- Carries a 25 mm air piston and pushes a yoke, which separate guides support. 491 N steady, knocks of about 3 kN at the stroke's ends.
- Datum: the shoulder that the piston stack rests on, z = 0; yoke toward +z.
- Stack: 24 mm long with a 6 mm bore, from z 0 to -24, then an M6 nut with 11 mm of thread, tightened to 3.3 kN. Its first piece is a cup that also reaches over the rod, with a 10 mm bore from z 0 to 14.5. An O-ring 6 x 1 seals at z -13.
- Rod bush: 10.08 mm bore. Rod seal for 10 mm; its free lip is 9.6, and the rod enters it yoke end first.
- Yoke: pocket 8.2 wide and 2.4 deep, floor at z 80.4 with a 6.6 hole. An M6 screw enters the rod by 12.9 mm, tightened to 7 N m.
- Greased, some dust and damp. 1,500 yearly.

The seal needs a smooth surface that doesn't rust, and both ends need threads, so I turn cold-drawn 303 and grind it to 9.96 mm. That leaves 0.12 mm of play in the bush, and the side load stays with the guides.

The piston end is a 5.97 mm shank, 33 mm long, with M6 on its last 11 mm. That puts 9 mm into the nut. The preload stresses the thread to 3,300/20.1 = 164 MPa, and it stays above the 3 kN knock.

At the yoke end two flats, 8 mm apart, stop the rod from turning. Flats on the full diameter would have edges that cut the seal, so they lie on a 9.2 mm nose that passes inside the 9.6 lip. A 25° cone then opens the lip. The tapped hole's countersink is only 6.4 mm wide, less than the yoke's hole, so about 25 mm² of end face bears on the yoke. The screw's 5.8 kN presses on it with some 230 MPa.

CAD program (build123d, mm):

```python
"""Piston rod. Its shoulder is z = 0; the piston's shank points to -z."""

import math
from build123d import *

STROKE = 50
TRAVEL = STROKE + 0.5  # so that the tolerances never leave less than the full stroke
M6 = (6, 1, 5.1, 7)
M6_CLOSE = (*M6[:3], 6.4)  # leaves the piston rod a broad end face
DRILL_POINT = 118
LEAD = 0.3  # chamfer on the shoulder's edge
BODY_L = 90
CAP_T = 15.5
REAR_SPIGOT, FRONT_SPIGOT = 5.5, 12
YOKE_GAP = 2
YOKE_X = BODY_L + CAP_T + YOKE_GAP  # the gap closes with the full force: the machine's guard keeps fingers out
KEY_L = 2.4
RUNNING_PLAY = 0.04  # off the piston rod
PISTON_L = BODY_L - TRAVEL - REAR_SPIGOT - FRONT_SPIGOT  # over its buffers
SPEAR_FLOOR = 2
ROD_D, ROD_FLATS, ROD_CHAMFER = 10, 8, 0.5
NOSE_D, NOSE_L, NOSE_EDGE, NOSE_ANGLE = 9.2, 2.6, 0.2, 25  # the flats lie on a nose that passes inside the seal's lip; a cone then opens the lip
NOSE_CONE_L = (ROD_D - RUNNING_PLAY - NOSE_D) / 2 / math.tan(math.radians(NOSE_ANGLE))
ROD_X = REAR_SPIGOT + PISTON_L + SPEAR_FLOOR  # its shoulder
ROD_L = YOKE_X + KEY_L - ROD_X
SHANK_D, SHANK_PLAY, SHANK_L, SHANK_THREAD_L = 6, 0.03, 33, 11
ROD_THREAD_L, ROD_DRILL_L = 15, 18
CENTRE_D = 2.5
BOTTOM = (Align.CENTER, Align.CENTER, Align.MIN)


def point_length(d):
    return d / 2 / math.tan(math.radians(DRILL_POINT / 2))


def half_section(*corners):
    """The half section of a round shape about Z, from its (diameter, z) corners."""
    with BuildSketch(Plane.XZ) as section:
        with BuildLine():
            Polyline([(d / 2, z) for d, z in corners], close=True)
        make_face()
    return section.sketch


def round_cutter(*corners):
    with BuildPart() as cutter:
        revolve(half_section(*corners), Axis.Z)
    return cutter.part


def tapped(thread, length, depth):
    d, _, core, mouth = thread
    return round_cutter((0, 0), (mouth, 0), (d, (d - mouth) / 2), (d, -length), (core, -length), (core, -depth), (0, -depth - point_length(core)))


d, shank, thread_from = ROD_D - RUNNING_PLAY, SHANK_D - SHANK_PLAY, SHANK_THREAD_L - SHANK_L
centre_l = CENTRE_D / 2 / math.tan(math.radians(30))
with BuildPart() as rod:
    revolve(half_section((0, centre_l - SHANK_L), (CENTRE_D, -SHANK_L), (M6[0] - 2 * ROD_CHAMFER, -SHANK_L), (M6[0], ROD_CHAMFER - SHANK_L), (M6[0], thread_from), (shank, thread_from),
                         (shank, 0), (d - 2 * LEAD, 0), (d, LEAD), (d, ROD_L - NOSE_L - NOSE_CONE_L), (NOSE_D, ROD_L - NOSE_L),
                         (NOSE_D, ROD_L - NOSE_EDGE), (NOSE_D - 2 * NOSE_EDGE, ROD_L), (0, ROD_L)), Axis.Z)
    with Locations((0, 0, ROD_L)):
        add(tapped(M6_CLOSE, ROD_THREAD_L, ROD_DRILL_L), mode=Mode.SUBTRACT)
    with Locations(*[(0, side * (ROD_FLATS + ROD_D) / 2, ROD_L - NOSE_L) for side in (-1, 1)]):
        Box(ROD_D, ROD_D, NOSE_L, align=BOTTOM, mode=Mode.SUBTRACT)

result = rod.part
```
